Under a robotic mower, a hatch seals the battery bay against hosing to IP66 and comes off when a dealer changes the pack. From the middle of the bay on the chassis' flat underside, the opening is about 86 × 105 mm, with six M4 threaded inserts at 70 mm to each side and at -44, -2 and 40 mm along the mower; a strap carries the pack, and its screw heads hang 4.2 mm below the underside, 51 mm to each side. The seal is a frame of soft foam, 3 mm thick and 3 mm wide, to be pressed to 2 mm; the hatch may reach 18 mm down, where grass and stones brush it, and 20,000 are made a year.

The foam seals only if it is pressed evenly. Six bosses on the hatch, 2 mm high, bear on the chassis and set the squeeze, however hard the dealer tightens. They sit on ears outside the foam, so no screw hole needs sealing.

The screws are all at the sides, which leaves the front and rear edges spanning 140 mm. A flat plate would bow there, so a rim 12 mm deep and about 2.5 mm thick runs all round. The middle of those two edges is still the place to watch in the IP66 test.

The plate lies 3 mm down inside the rim. Its inner face is then 5 mm below the chassis and clears the strap's screw heads by 0.8 mm. PA6-GF30 is tough enough for stones, and with hollows on both faces and drafted walls it draws from a simple two-part mould. The hatch reaches 14 mm down.

The part in CadQuery (millimetres):

```python
"""Battery hatch, drawn in its place on the mower: z points up and y to the rear. The middle of the bay on the chassis' underside is at (0, 6, 68)."""

from math import radians, tan
import cadquery as cq

SIDES = (1, -1)  # left, right
WALL = 2.5
DRAFT = 1
COVE = WALL / 2
CLEAR_4 = 4.5
FLOOR_Z = 68
BAY_Y = 6
HATCH_RIM, HATCH_SCREW_X, HATCH_SCREW_Y, GASKET = (64, 62), 70, (-38, 4, 46), (3, 3, 2)  # gasket: width, thickness, squeezed


def lean(height, draft=DRAFT):
    return abs(height) * tan(radians(draft))


def both(spots):
    """Each place on the left and on the right."""
    return [(side * x, *rest) for x, *rest in spots for side in SIDES]


def cone(x, y, root, tip, d):
    """A round post or hole along z, d across at its tip and wider toward its root."""
    return cq.Solid.makeCone(
        d / 2 + lean(tip - root), d / 2, abs(tip - root), cq.Vector(x, y, root), cq.Vector(0, 0, tip - root)
    )


def hatch_screws():
    return both((HATCH_SCREW_X, y) for y in HATCH_SCREW_Y)


def hatch_plan(z, inset=0):
    return (
        cq.Sketch()
        .rect(2 * (HATCH_RIM[0] - inset), 2 * (HATCH_RIM[1] - inset))
        .vertices()
        .fillet(9 - inset)
        .reset()
        .moved(cq.Location((0, BAY_Y, z)))
    )


def prism(inset, root, tip, draft):
    """A drafted body along z. It has the hatch's plan at its tip and widens toward its root."""
    return (
        cq.Workplane("XY")
        .placeSketch(hatch_plan(root, inset - lean(tip - root, draft)), hatch_plan(tip, inset))
        .loft(ruled=True)
    )


face = FLOOR_Z - GASKET[2]
hatch = cq.Workplane("XY").placeSketch(hatch_plan(face - WALL)).extrude(WALL)
hatch = hatch.union(prism(GASKET[0] - 2, face, face - 12, 2))

# each lug reaches 8 inward and 5.5 outward from its screw
lugs = (
    cq.Workplane("XY", origin=(0, 0, face - WALL))
    .pushPoints(both((HATCH_SCREW_X - (8 - 5.5) / 2, y) for y in HATCH_SCREW_Y))
    .rect(8 + 5.5, 2 * 5.5)
    .extrude(WALL)
    .edges("|Z")
    .fillet(3)
)
hatch = hatch.union(lugs)
for x, y in hatch_screws():
    hatch = hatch.union(cq.Workplane(obj=cone(x, y, face, FLOOR_Z, 9)))

hollows = ((face, face - 3, "<Z"), (face - 12, face - 3 - WALL, ">Z"))  # the rim keeps the gasket even
for mouth, floor, end in hollows:
    hatch = hatch.cut(prism(GASKET[0] + 0.5, mouth, floor, 2).faces(end).edges().fillet(COVE))
for x, y in hatch_screws():
    hatch = hatch.cut(cq.Workplane(obj=cone(x, y, FLOOR_Z, face - WALL, CLEAR_4)))

result = hatch
```
